This plate carries three crank drives of a bench motion platform; ten are needed a year. Measured from its centre, with the pattern repeated every 120°, each drive's bracket takes two M3 screws at x 32.35, y -75 and -22, and two 3 mm dowels at y -56 and -41. Each crank turns about a level axis at y -48.5, 18.5 mm above the plate. It reaches 41 mm, occupies x -7.1 to 15.5, and passes through the plate from pointing inward to 15° beyond straight down. An M6 screw holds a foot at (50, -85.5). Motor leads with fitted plugs must pass down outside each crank, and circuit boards and cable clips are screwed underneath. The platform and load weigh 22 N, the plate must stay within 250 x 250 mm, and it should be light. The room is dry.

The outline has many slots and no bends, so I cut it by laser from 6 mm aluminium 6061-T6, then drill, ream and tap it on the mill. Steel would weigh nearly three times as much. Six millimetres gives an M3 screw two diameters of thread.

Each crank slot runs from x -11.3 to 18.7, which leaves 4.2 and 3.2 mm beside the moving parts. The three slots join in the middle, since the cranks point inward there. At least 12.7 mm of plate remains beyond each slot's end.

The leads get a 28 x 7 mm slot with an 8.5 mm gap to the edge, so they are laid in from the side and their plugs needn't pass through. The dowel holes are reamed to 2.98 mm for a press fit. Holes for boards and clips are blind, 5 mm deep from below, so the top stays closed. One more M3 hole in the edge takes a cable clamp.

The part in FreeCAD (millimetres):

```python
"""Base plate."""

import math
import FreeCAD as App
import Part
from FreeCAD import Vector

LEGS = (0, 120, 240)
AXIS_OFFSET = 48.5  # centre line to a motor's axis
FACE_OFFSET = 35.5  # a leg's plane to its motor's face
M3, M6 = 3, 6
PITCH = {M3: 0.5}
CLEAR = {M6: 6.6}
LEAD_IN = 0.3
DRILL_POINT = 140
BASE_T = 6
FOOT_AT = (50, -85.5)
BASE_SIDE, TAB_END = 79.3, 92.7
BASE_CORNERS = [(23.5, -105, 0), (31.3, -103, 0), (60.5, -97, 28), (77, -72, 13), (TAB_END, -72, 5), (TAB_END, -26, 5), (BASE_SIDE, -23.5, 10)]  # x, y, radius
CRANK_SLOT = (-11.3, 18.7, -70.5)  # its two sides and its end
CRANK_SLOT_R = (3, 10)  # at its end, at the middle of the base
WIRE_SLOT_X, WIRE_SLOT_Y, WIRE_SLOT_W = (13, 41), -86.7, 7
WIRE_GAP_X, WIRE_GAP_R = (22.8, 31.3), (1, 4.5)
SPARE_AT, SPARE_D = (39.2, -14), 6.6
DOWEL_SPAN = 15
DOWEL_PRESS = 2.98
UNDER_THREAD, UNDER_DRILL = 4.2, 5  # depths of the blind holes for boards and clips
BRACKET_T = 6.3
EAR_SPAN = 53
BOARD_HOLES = (40, 62)
BOARD_AT = (55, -29)
FEEDBACK_AT = (62, -43)
FEEDBACK_HOLES = [(3.5, -10), (3.5, 10)]
CLIP_REACH = 7
SLOT_CLIP = (4, -79.5, 90)  # x, y and the way from its screw to its loop: holds the cables off the end of each crank's sweep
CLIPS = [*[(leg, *SLOT_CLIP) for leg in range(3)], (2, 57, 9, 145), (2, 50, -27, 165), (1, 57, 3, -55), (1, 29.5, -17.5, 0)]  # in that leg's frame
CLAMP_Y, CLAMP_THREAD, CLAMP_DRILL = -59, 6, 8  # in the base's edge, behind the second motor
Z_AXIS = Vector(0, 0, 1)


def polar(radius, angle):
    return radius * math.cos(math.radians(angle)), radius * math.sin(math.radians(angle))


def turned(x, y, angle):
    c, s = polar(1, angle)
    return x * c - y * s, x * s + y * c


def nearest(shape, *points):
    """The upright edge nearest to each point."""
    upright = [e for e in shape.Edges if e.BoundBox.ZLength > BASE_T / 2]
    return [min(upright, key=lambda e: math.hypot(e.CenterOfMass.x - x, e.CenterOfMass.y - y)) for x, y in points]


def point_length(d):
    return d / 2 / math.tan(math.radians(DRILL_POINT / 2))


def blind_hole(d, depth, lead_in=LEAD_IN):
    """A drilled hole from z = 0 down, with its chamfer and the drill's point."""
    points = [(0, 0), (0, -depth - point_length(d)), (d / 2, -depth), (d / 2, -lead_in), (d / 2 + lead_in, 0), (0, 0)]
    profile = Part.Face(Part.makePolygon([Vector(x, 0, z) for x, z in points]))
    return profile.revolve(Vector(0, 0, 0), Z_AXIS, 360)


def countersink(d):
    """The lead-in of a hole whose mouth is at z = 0."""
    return Part.makeCone(d / 2, d / 2 + LEAD_IN, LEAD_IN, Vector(0, 0, -LEAD_IN))


def wire_slot():
    r = WIRE_SLOT_W / 2
    x1, x2 = WIRE_SLOT_X
    low, high = WIRE_SLOT_Y - r, WIRE_SLOT_Y + r
    a, b = Vector(x1 + r, low, 0), Vector(x2 - r, low, 0)
    c, d = Vector(x2 - r, high, 0), Vector(x1 + r, high, 0)
    sides = [
        Part.LineSegment(a, b),
        Part.Arc(b, Vector(x2, WIRE_SLOT_Y, 0), c),
        Part.LineSegment(c, d),
        Part.Arc(d, Vector(x1, WIRE_SLOT_Y, 0), a),
    ]
    return Part.Face(Part.Wire([s.toShape() for s in sides])).extrude(Vector(0, 0, BASE_T))


def base_blank():
    corners = [(*turned(x, y, leg), r) for leg in LEGS for x, y, r in BASE_CORNERS]
    left, right, end = CRANK_SLOT
    crotch = (right, (right * math.cos(math.radians(120)) - left) / -math.sin(math.radians(120)))
    points = [Vector(x, y, 0) for x, y, r in corners]
    blank = Part.Face(Part.makePolygon(points + points[:1])).extrude(Vector(0, 0, BASE_T))
    for x, y, r in corners:
        if r:
            blank = blank.makeFillet(r, nearest(blank, (x, y)))

    openings = [
        Part.makeBox(right - left, right / 2 - end, BASE_T, Vector(left, end, 0)),
        wire_slot(),
        Part.makeBox(WIRE_GAP_X[1] - WIRE_GAP_X[0], 30, BASE_T, Vector(WIRE_GAP_X[0], WIRE_SLOT_Y - 30, 0)),
    ]
    for leg in LEGS:
        for opening in openings:
            blank = blank.cut(opening.rotated(Vector(0, 0, 0), Z_AXIS, leg))
    blank = blank.removeSplitter()

    rounds = [((left, end), CRANK_SLOT_R[0]), ((right, end), CRANK_SLOT_R[0]), (crotch, CRANK_SLOT_R[1])]
    rounds += [((x, WIRE_SLOT_Y - WIRE_SLOT_W / 2), WIRE_GAP_R[0]) for x in WIRE_GAP_X]
    rounds += [((x, BASE_CORNERS[1][1]), WIRE_GAP_R[1]) for x in WIRE_GAP_X]
    for spot, r in rounds:
        blank = blank.makeFillet(r, nearest(blank, *[turned(*spot, leg) for leg in LEGS]))
    return blank


BRACKET_X = FACE_OFFSET - BRACKET_T / 2
BRACKET_HOLES = [turned(BRACKET_X, -AXIS_OFFSET + s * EAR_SPAN / 2, leg) for leg in LEGS for s in (-1, 1)]
DOWEL_HOLES = [turned(BRACKET_X, -AXIS_OFFSET + s * DOWEL_SPAN / 2, leg) for leg in LEGS for s in (-1, 1)]
FOOT_HOLES = [turned(*FOOT_AT, leg) for leg in LEGS]
SPARE_HOLES = [turned(*SPARE_AT, leg) for leg in LEGS]
BOARD_POSTS = [(BOARD_AT[0] + i * BOARD_HOLES[0] / 2, BOARD_AT[1] + j * BOARD_HOLES[1] / 2) for i in (-1, 1) for j in (-1, 1)]
BOARD_POSTS += [turned(FEEDBACK_AT[0] + x, FEEDBACK_AT[1] - y, LEGS[1]) for x, y in FEEDBACK_HOLES]
CLIP_HOLES = []
for leg, x, y, heading in CLIPS:
    dx, dy = polar(CLIP_REACH, heading)
    CLIP_HOLES.append(turned(x - dx, y - dy, LEGS[leg]))
CLAMP_SEAT = App.Placement(Vector(0, 0, 0), App.Rotation(Z_AXIS, LEGS[1])) * App.Placement(
    Vector(TAB_END, CLAMP_Y, BASE_T / 2), App.Rotation(Vector(0, 1, 0), 90)
)

plate = base_blank()
for holes, d in ((FOOT_HOLES, CLEAR[M6]), (SPARE_HOLES, SPARE_D), (BRACKET_HOLES, M3), (DOWEL_HOLES, DOWEL_PRESS)):
    plate = plate.cut([Part.makeCylinder(d / 2, BASE_T + 2, Vector(x, y, -1)) for x, y in holes])
for d, depth in ((M3 - PITCH[M3], UNDER_DRILL), (M3, UNDER_THREAD)):
    plate = plate.cut([Part.makeCylinder(d / 2, depth, Vector(x, y, 0)) for x, y in BOARD_POSTS + CLIP_HOLES])
plate = plate.cut([countersink(DOWEL_PRESS).translated(Vector(x, y, BASE_T)) for x, y in DOWEL_HOLES])
clamp_drill = blind_hole(M3 - PITCH[M3], CLAMP_DRILL)
clamp_thread = Part.makeCylinder(M3 / 2, CLAMP_THREAD, Vector(0, 0, -CLAMP_THREAD))
for hole in (clamp_drill, clamp_thread):
    plate = plate.cut(hole.transformed(CLAMP_SEAT.toMatrix()))

result = plate
Part.show(result)
```
